A control cabinet needs a door that gives access to its electrics from behind. Dimensions are from the centre of the opening, seen in the cabinet's own left and right.

- Opening: 680 wide, 385 high, in a 1.5 mm skin; the door lies flush with it.
- Two weld-on hinges at the left, 120 above and below centre; their pin axis is 339 from centre and 6 outside the skin.
- A quarter-turn lock, 22 mm in diameter with two flats 20 apart, sits 308 to the right at mid height. It must not turn in the door.
- The lock pulls the door against a rubber pad near the right edge, 80 above centre.
- Warm air from a filter fan leaves here: at least 60 cm² open, IP20.
- An M4 earth stud near the hinges.
- Indoors, opened for service only. 25 a year.

The door has to stay flat over 676 mm while a lock pulls at one side, and let air out. At 25 a year, laser-cut and bent DC01 sheet does this without tooling; powder coat protects it.

A 2 mm gap all round gives 676 x 381 mm. The sheet is 1.5 mm, like the skin it lies flush with. Flanges 16 mm deep along the top and bottom stiffen the long edges. The short sides stay flat, as the hinges hold one and the lock the other.

The lock hole is 22.5 mm round, cut off by two flats 20.3 mm apart, so the lock's body can't turn. A 4 mm hole takes the earth stud, 40 mm from the hinge edge.

Air leaves through 24 slots of 75 x 4 mm in the upper part, where the warm air gathers. Each opens about 297 mm², so together they give 71 cm². At 4 mm wide they keep fingers out.

The model, in build123d:

```python
"""Rear door."""

from build123d import *

STUD_D = 4
SKIN = 1.5
DOOR_X, DOOR_Z, DOOR_GAP, DOOR_RIM = (-340, 340), (125, 510), 2, 16  # rear door
DOOR_W, DOOR_H = DOOR_X[1] - DOOR_X[0] - 2 * DOOR_GAP, DOOR_Z[1] - DOOR_Z[0] - 2 * DOOR_GAP
LOCK_X = DOOR_W / 2 - 30
LOCK_FLATS = 20
PANEL_HOLE = 22.5
DOOR_EARTH = (40 - DOOR_W / 2, 0)


def front(y):
    """A sketch plane in x and z, which extrudes to the front."""
    return Plane.XZ.offset(-y)


def outline(corners, mode=Mode.ADD):
    """A polygon in the open sketch; a third number rounds that corner."""
    face = Face(Wire.make_polygon([c[:2] for c in corners]))
    for u, v, r in (c for c in corners if len(c) > 2 and c[2]):
        face = face.fillet_2d(r, [face.vertices().sort_by_distance((u, v, 0))[0]])
    add(face if face.normal_at().Z > 0 else -face, mode=mode)


def folded(corners, t, r):
    """The section of bent sheet in the open sketch: the metal lies left of the corners' line."""
    points = [Vector(*c) for c in corners]
    ways = [(b - a).normalized() for a, b in zip(points, points[1:])]
    near, far = [], []
    for k, p in enumerate(points):
        a, b = ways[max(k - 1, 0)], ways[min(k, len(ways) - 1)]
        q = p + Vector(-a.Y - b.Y, a.X + b.X) * (t / (1 + a.dot(b)))
        turn = a.cross(b).Z
        radii = (0, 0) if abs(turn) < 1e-6 else (r + t, r) if turn > 0 else (r, r + t)
        near.append((p.X, p.Y, radii[0]))
        far.append((q.X, q.Y, radii[1]))
    outline(near + far[::-1])


with BuildPart() as door:
    with BuildSketch(Plane.YZ):
        folded([(-DOOR_RIM, -DOOR_H / 2), (0, -DOOR_H / 2), (0, DOOR_H / 2), (-DOOR_RIM, DOOR_H / 2)], SKIN, SKIN)
    extrude(amount=DOOR_W / 2, both=True)
    with BuildSketch(front(0)):
        with Locations((LOCK_X, 0)):  # two flats keep the lock from turning
            Circle(PANEL_HOLE / 2)
            Rectangle(PANEL_HOLE, LOCK_FLATS + 0.3, mode=Mode.INTERSECT)
        with Locations(DOOR_EARTH):
            Circle(STUD_D / 2)
        with Locations((-100, DOOR_H / 2 - 70)), GridLocations(90, 12, 4, 6):  # air outlet
            SlotOverall(75, 4)
    extrude(amount=SKIN, mode=Mode.SUBTRACT)

result = door.part
```
